A resolver reads the angle of a motor's shaft from how its rotor changes the coupling between windings. This is the sheet for its fixed core, which is 2.5 mm high; 100,000 sheets a year.

What it meets, in mm:
- Rotor: four lobes, with a radius that swings between 6.7 and 7.7. It must never touch.
- Base: a 28 bore, with a ledge under the core from radius 13.05 outward.
- Windings: excitation, sine and cosine, of 0.08 wire, laid by a needle that comes in from the bore.
- Insulators: one on each face, centred by four pegs at 0, 90, 180 and 270°. The pegs are 1.6 wide and reach out to radius 12.45.
- The core gets hot, near 90 °C, and is excited with alternating current.

Sine and cosine need teeth a quarter of a period apart. With four lobes there are four periods a turn, so four teeth to each make sixteen.

The core is excited with alternating current, so it is stacked from stamped electrical steel: five sheets of 0.5 mm.

The bore is 16 mm, which leaves 0.3 mm over the lobes and 1.3 mm between them. That swing is the signal. Teeth are 1.2 mm wide and straight, without shoes, so 1.9 mm stays open between them at the bore for the needle.

They are turned by half a pitch, which puts a slot at each of the four pegs. The slots end at radius 12.5 mm, 0.05 outside the pegs.

The ring outside them is 1.45 mm wide, more than a tooth. Its 27.9 mm diameter drops into the base with 0.1 to spare and rests on the ledge by 0.9 mm.

The part in CadQuery (millimetres):

```python
"""Main resolver stator lamination."""

import cadquery as cq

MOULD_PLAY = 0.1
SHEET = 0.5
MAIN_D = 28
MAIN_YOKE_R = 12.5
MAIN_BORE = 16
MAIN_TEETH = 16
MAIN_TOOTH_W = 1.2


def annulus(inside, outside, height):
    return cq.Workplane("XY").circle(outside / 2).circle(inside / 2).extrude(height)


def resolver_stator(outside, yoke_r, bore, teeth, tooth_w, height):
    # Teeth run 0.3 into the yoke and 0.3 into the bore, which trims their tips round
    tooth_bars = (
        cq.Workplane("XY")
        .polarArray((yoke_r + bore / 2) / 2, 180 / teeth, 360, teeth)
        .rect(yoke_r - bore / 2 + 2 * 0.3, tooth_w)
        .extrude(height)
    )
    return (
        annulus(2 * yoke_r, outside, height)
        .union(tooth_bars)
        .cut(cq.Workplane("XY").circle(bore / 2).extrude(height))
    )


result = resolver_stator(MAIN_D - MOULD_PLAY, MAIN_YOKE_R, MAIN_BORE, MAIN_TEETH, MAIN_TOOTH_W, SHEET)
```
